A cleaning drone's electronics hub must be shut off from its hollow arm stubs, which can take in rain and spray. This part closes the hub end of the two stubs that also carry an antenna, 240 a year. Measured from the stub's axis, the hollow is 51 mm wide and 47 mm high with 4.5 mm corners, and it is free for 7.5 mm inward from its end. Four leads pass and must be gripped: two power leads of 4.5 mm, 4.5 mm either side of the middle and 8.5 mm below the axis, and a signal lead and an antenna cable of 3 mm each, which are flexible and arrive somewhere in the upper half. Some leads already have their plugs on.

The leads shake and the stub's hollow is rough to its own tolerance, so the closure has to give. I cut it from 4 mm EPDM sheet, which stands water and detergent and leaves 3.5 mm free in the 7.5 mm depth. At this number a moulding tool has nothing to add to a flat shape.

The outline is 0.3 mm larger than the hollow all round, 51.6 x 47.6 mm, so it seals by squeeze before any adhesive. Each hole has its lead's own diameter. The power holes lie where those leads arrive. The signal lead goes 8 mm above the axis in the middle, and the antenna cable 10 mm above and 10 mm to one side, which leaves 7 mm of rubber between them. Leads with plugs can't be threaded, so they enter through knife slits that close round them; with closed holes the bung couldn't be fitted. Each hole is slit straight to the edge, 13 mm down from each power hole, 14 mm up from the signal lead's and 12 mm up from the antenna cable's. The knife takes no rubber away. The program draws its cut 0.1 mm wide, and the stub, which squeezes the bung by 0.6 mm across its width, holds the slits shut.

CAD program (CadQuery, mm):

```python
"""Antenna bung, drawn lying flat: the origin is on the stub's axis, y is up in the stub and z runs along it."""

import cadquery as cq

STUB_W, STUB_H, STUB_CORNER, STUB_WALL = 56, 52, 7, 2.5
FEED_D = 4.5
FEED_Y = 4.5
SIGNAL_D = 3
BUNG_T = 4
BUNG_SQUEEZE = 0.3
SLIT_W = 0.1  # a knife's cut, which takes no rubber away; it has a width only to be drawn
BUNG_SIGNAL = (0, 8)
BUNG_COAX = (-10, 10)
PDB_T = 2
PDB_LIFT = 10
PDB_TOP = -STUB_H / 2 + PDB_LIFT + PDB_T
LEAD_Z = PDB_TOP + 5.5


def make_stub_bung():
    """Shuts the stub toward the hub and grips its leads, which go in through knife slits from the edge."""
    grow = 2 * (BUNG_SQUEEZE - STUB_WALL)
    return (
        cq.Workplane("XY")
        .box(STUB_W + grow, STUB_H + grow, BUNG_T, centered=(True, True, False))
        .edges("|Z")
        .fillet(STUB_CORNER - STUB_WALL + BUNG_SQUEEZE)
        .faces(">Z")
        .workplane(origin=(0, 0, BUNG_T))
        .pushPoints([(-FEED_Y, LEAD_Z), (FEED_Y, LEAD_Z)])
        .hole(FEED_D)
        .pushPoints([(-FEED_Y, LEAD_Z - STUB_H / 2), (FEED_Y, LEAD_Z - STUB_H / 2)])
        .rect(SLIT_W, STUB_H)
        .cutThruAll()  # slit down to the edge
        .pushPoints([BUNG_SIGNAL])
        .hole(SIGNAL_D)
        .pushPoints([(BUNG_SIGNAL[0], BUNG_SIGNAL[1] + STUB_H / 2)])
        .rect(SLIT_W, STUB_H)
        .cutThruAll()  # slit up to the edge
    )


result = (
    make_stub_bung()
    .pushPoints([BUNG_COAX])
    .hole(SIGNAL_D)
    .pushPoints([(BUNG_COAX[0], BUNG_COAX[1] + STUB_H / 2)])
    .rect(SLIT_W, STUB_H)
    .cutThruAll()  # slit up to the edge
)
```
